The spring can that balances a palletizing robot's arm swings through about 35° on two of these, one on each side. The can is an S355 tube, Ø310 with an 8.2 mm wall, and a piston runs in its bore, which must stay free. Measured from the can's axis, a flanged bronze bush with a 40 mm bore begins at 159 mm and is 25 mm long. The springs pull with up to 22 kN, half of it on each side, at every lift, two shifts a day. Both journals must lie in one line. Yearly need: 600.

Each side carries 11 kN in a bush 25 mm long, which is 11,000 / (40 × 25) = 11 MPa. The load acts about 13 mm outside the shoulder and bends the journal with 143 N m, or 23 MPa. The journal's strength is therefore no problem, and S355 is chosen because it welds well to the can. The weld is the weaker place: at the flat the lever is 19.5 mm, which gives 215 N m, or 25 MPa in a throat of 3 mm round the Ø60 shoulder. As this load returns at every lift, the weld must run all round with at least that throat.

The piece is turned in four steps. A Ø40 stub 5.2 mm long enters a hole in the wall and ends at the bore's radius, so it does not reach the piston. A Ø60 shoulder sits on a flat milled 3 mm into the tube; this sets the piece square and gives the weld its edge. The journal follows, 25.5 mm long: Ø41 at first, and Ø40 over the last 1 mm. The shoulder stops 0.5 mm short of the bush.

Welding pulls the pieces out of line, so both journals are ground together afterwards. A journal turned to its finished size of Ø39.9 would have no stock for this and would end up too small for its bush. It is therefore turned to Ø41, which leaves 0.58 mm a side to grind, down to Ø39.84. At Ø41 the grinding would also take off the whole 0.5 mm chamfer at the end; the tip of Ø40 keeps 0.42 mm of it, which leads the journal into the bush. Both journals are then chromed with the can against wear, and a layer of 0.03 mm brings them to Ø39.9.

CAD program (FreeCAD, mm):

```python
"""Trunnion."""

import FreeCAD as App
import Part
from FreeCAD import Vector

PLAY = 0.04
CAN_D = 310
CAN_WALL = 8.2
CAN_BORE = CAN_D - 2 * CAN_WALL
TRUNNION_SEAT = 3  # the shoulder sits on a milled flat; journals and bore are ground after welding
# steps along z as (diameter, up to z)
TRUNNION = [(40 - PLAY, CAN_D / 2 - TRUNNION_SEAT), (60, 158.5), (41, 183), (40, 184)]  # the journal has stock: it is ground to 39.84 and chromed to 39.9, and its tip keeps a chamfer


def contour(start, steps, edge=0.5):
    """The (r, z) corners of turned steps, with every standing edge chamfered."""
    points = []
    for k, (d, end) in enumerate(steps):
        r, begin = d / 2, steps[k - 1][1] if k else start
        first, last = (not 0 <= j < len(steps) or d - steps[j][0] > 2 * edge for j in (k - 1, k + 1))
        points += [(r - edge, begin), (r, begin + edge)] if first else [(r, begin)]
        points += [(r, end - edge), (r - edge, end)] if last else [(r, end)]
    return points


def turn(start, steps):
    corners = [(0, start)] + contour(start, steps) + [(0, steps[-1][1])]
    points = [Vector(r, 0, z) for r, z in corners]
    profile = Part.Face(Part.makePolygon(points + points[:1]))
    return profile.revolve(Vector(0, 0, 0), Vector(0, 0, 1), 360)


result = turn(CAN_BORE / 2, TRUNNION)
Part.show(result)
```
